- Job: close a drone arm and its rotor drive from below, and be the foot it lands on.
- Datum: rotor axis at ground level; x outward, z up.
- Arm: lower edge at z 9.8, a pod 20 mm across with a bore of 17.9 mm, and a channel 9.2 mm wide outside and 7 mm inside. From x -45.7 the edge climbs to z 14.7 at x -58.7. Holes of 1.1 mm for tapping screws at (-9.3, ±6.2) in two ears 4.4 mm across, at (-39, 0) in the channel, and at (10.8, 0) in a lug that reaches x 12.5.
- Drive carrier: 17.6 mm flange, underside at z 11.4, to be held up.
- Motor: 7 mm across at x -6.75, ending at z 3.9. Two 0.6 mm leads leave its side near the end, towards the arm. It must not slip down in a landing.
- Rotor shaft: 2.6 mm head, underside at z 10.25. Propellers are pressed on from above, and the shaft needs backing.
- Load: 5 N upward on the foot.
- 400,000 a year.

The motor reaches below the arm, so the cover has to wrap it as well as carry the landing. One ABS injection moulding, mostly 1.05 mm thick, does both.

The foot is a hollow post of 4.6 x 6 mm at x 4. It reaches the ground 3.9 mm below the motor, so the motor does not take the blow. A sleeve of 7.2 mm bore surrounds the lower part of the motor, with a chute beside it that leads the wires up into the arm. A hook 3 mm wide lies 0.2 mm under the motor and stops it from sliding out of mesh.

A lip 1.6 mm high centres the cover in the pod and presses the carrier home. Under the shaft is a pad with a 0.2 mm gap, so it does not rub in flight but backs the shaft when an owner presses a propeller on. A 1.6 mm hole through it admits a firm pin at the factory. Four screws hold the cover; the outboard one resists peeling when the foot is knocked.

CAD program (CadQuery, mm):

```python
"""Front pod cover."""

import math
import cadquery as cq

SIDES = (1, -1)
WALL = 1.05
DRAFT, RIB_DRAFT, HOLE_DRAFT = 1.0, 0.6, 3
CLEAR_D = 1.6
ARM_HALF = 4.6
ARM_LOW = 9.8
ARM_L, RING_Z, BEND = 71.7, 14.7, 26
POD_R = 10
EAR_AT = (-9.3, 6.2)
EAR_FOOT_D = 4.4
COVER_SCREW_X = -39
GUARD_LUG = [(8, -5), (11.4, -3.6), (12.7, 0), (11.4, 3.6), (8, 5)]
GUARD_HOLE_X = 10.8
COVER_Z, COVER_START, COVER_LIP_H = ARM_LOW - WALL, 13, 1.6
FOOT, FOOT_X = (4.6, 6, 1.8), 4  # length, width, corner radius
CUP_Z, CUP_BORE_D, CHUTE_HALF, CHUTE_X = 5.8, 7.2, 1.1, (-12.8, -14.9)  # sleeve round the motor's end
HOOK_W, HOOK_T, HOOK_REACH, HOOK_PLAY, LEG_WALL = 3, 1.3, 1.6, 0.2, 1.15  # hook under the motor
ANVIL_HOLE_D, PAD_D, PAD_GAP = 1.6, 3.4, 0.2  # a 1.5 pin backs the shaft while its propeller is pressed on, and the pad does so in the user's hands
MODULE = 0.25
PINION_TEETH = 9
GEAR_TEETH = 45
MOTOR_X = -MODULE * (PINION_TEETH + GEAR_TEETH) / 2
MOTOR_L = 16
MOTOR_TOP = 19.9
CARRIER_Z = ARM_LOW + COVER_LIP_H
CARRIER_R = 8.8
BUSH_FLANGE_T = 0.5
SHAFT_Z = CARRIER_Z - BUSH_FLANGE_T - 0.05
SHAFT_HEAD_T = 0.6


def slope(angle):
    return math.tan(math.radians(angle))


def post(d, start, end, at=(0, 0), draft=0.0):
    """A round post or hole, d across at start, narrowing by draft towards end."""
    length = abs(end - start)
    base, along = cq.Vector(*at, start), cq.Vector(0, 0, math.copysign(1, end - start))
    if draft:
        solid = cq.Solid.makeCone(d / 2, d / 2 - length * slope(draft), length, base, along)
    else:
        solid = cq.Solid.makeCylinder(d / 2, length, base, along)
    return cq.Workplane(obj=solid)


def rounded(x, z, length, width, radius):
    """A rectangle with round corners, centred on (x, 0) at height z."""
    return cq.Sketch().rect(length, width).vertices().fillet(radius).moved(cq.Location(cq.Vector(x, 0, z)))


def foot_section(z, inset=0.0):
    """The foot's outline at height z, moved inward by inset."""
    length, width, radius = FOOT
    grow = z * slope(RIB_DRAFT) - inset
    return rounded(FOOT_X, z, length + 2 * grow, width + 2 * grow, radius + grow)


def motor_cup(wall):
    """The sleeve round the motor's end with the chute for its leads; wall 0 gives the room inside."""
    top, half = COVER_Z + 0.5 if wall else ARM_LOW + 1, CHUTE_HALF + wall
    sections = []
    for z, x, more in ((CUP_Z, CHUTE_X[0], 0), (top, CHUTE_X[1], 0.08)):
        end = x - 1.2 * wall
        sections.append(rounded((end + MOTOR_X) / 2, z, MOTOR_X - end, 2 * (half + more), 0.6))
    chute = cq.Workplane().placeSketch(*sections).loft(ruled=True)
    return post(CUP_BORE_D + 2 * wall, CUP_Z, top, (MOTOR_X, 0), -DRAFT).union(chute)


start = COVER_START - ARM_L
bend = BEND - ARM_L
ears = [(EAR_AT[0], side * EAR_AT[1]) for side in SIDES]
# in the two ears, in the beam, and outboard in the lug
arm_screws = ears + [(COVER_SCREW_X, 0), (GUARD_HOLE_X, 0)]

cover = (
    cq.Workplane("XZ")
    .polyline([
        (start, RING_Z - WALL), (bend, COVER_Z), (0, COVER_Z),
        (0, ARM_LOW), (bend, ARM_LOW), (start, RING_Z),
    ])
    .close()
    .extrude(ARM_HALF, both=True)
)

cover = cover.union(post(2 * POD_R, ARM_LOW, COVER_Z, draft=HOLE_DRAFT))
for at in ears:
    cover = cover.union(post(EAR_FOOT_D, ARM_LOW, COVER_Z, at, DRAFT))
lug = (
    cq.Sketch()
    .polygon(GUARD_LUG + GUARD_LUG[:1])
    .vertices(">>X[1]").fillet(1.5)
    .reset()
    .vertices(">X").fillet(3)
    .reset()
)
cover = cover.union(
    cq.Workplane("XY", origin=(0, 0, ARM_LOW)).placeSketch(lug).extrude(COVER_Z - ARM_LOW, taper=DRAFT)
)

# locates the cover and presses the carrier home
lip = (
    post(2 * CARRIER_R, ARM_LOW, CARRIER_Z, draft=DRAFT)
    .cut(post(2 * (CARRIER_R - WALL), CARRIER_Z, ARM_LOW, draft=DRAFT))
    .cut(
        cq.Workplane("XY", origin=(-POD_R, 0, ARM_LOW))
        .box(8, 2 * POD_R, COVER_LIP_H, centered=(True, True, False))
    )
)
cover = cover.union(lip)

tabs = (
    cq.Workplane("XY", origin=(0, 0, ARM_LOW))
    .pushPoints([(COVER_SCREW_X + 8, side * (ARM_HALF - WALL - 0.15 - WALL / 2)) for side in SIDES])
    .rect(8, WALL)
    .extrude(1)
)
cover = cover.union(tabs).union(motor_cup(WALL))

r, toe = CUP_BORE_D / 2, MOTOR_TOP - MOTOR_L - HOOK_PLAY  # the hook keeps the motor in mesh on a hard landing
hook_strip = (
    cq.Workplane("XY", origin=(MOTOR_X + r - HOOK_REACH, 0, 0))
    .box(-MOTOR_X - r + HOOK_REACH, HOOK_W, CUP_Z + 0.5, centered=(False, True, False))
)
hook = (
    cq.Workplane("XZ", origin=(MOTOR_X, 0, 0))
    .polyline([
        (0, toe - HOOK_T), (r + WALL - 0.4, toe - HOOK_T), (r + WALL - 0.05, toe),
        (r + WALL - 0.02, CUP_Z + 0.3), (r, CUP_Z + 0.3), (r, toe), (0, toe),
    ])
    .close()
    .revolve(360, (0, 0, 0), (0, 1, 0))
    .intersect(hook_strip)
)
cover = cover.union(hook)

foot = cq.Workplane().placeSketch(foot_section(0), foot_section(COVER_Z + 0.1)).loft(ruled=True)
hollow = (
    cq.Workplane()
    .placeSketch(foot_section(WALL, LEG_WALL), foot_section(ARM_LOW + 0.1, LEG_WALL))
    .loft(ruled=True)
)
cover = cover.union(foot).cut(motor_cup(0)).cut(hollow)

cover = cover.union(post(PAD_D, ARM_LOW, SHAFT_Z - SHAFT_HEAD_T - PAD_GAP))
cover = cover.cut(post(ANVIL_HOLE_D, COVER_Z - 0.1, SHAFT_Z))
for at in arm_screws:
    cover = cover.cut(post(CLEAR_D, COVER_Z - 0.1, ARM_LOW + 0.1, at))

result = cover
```
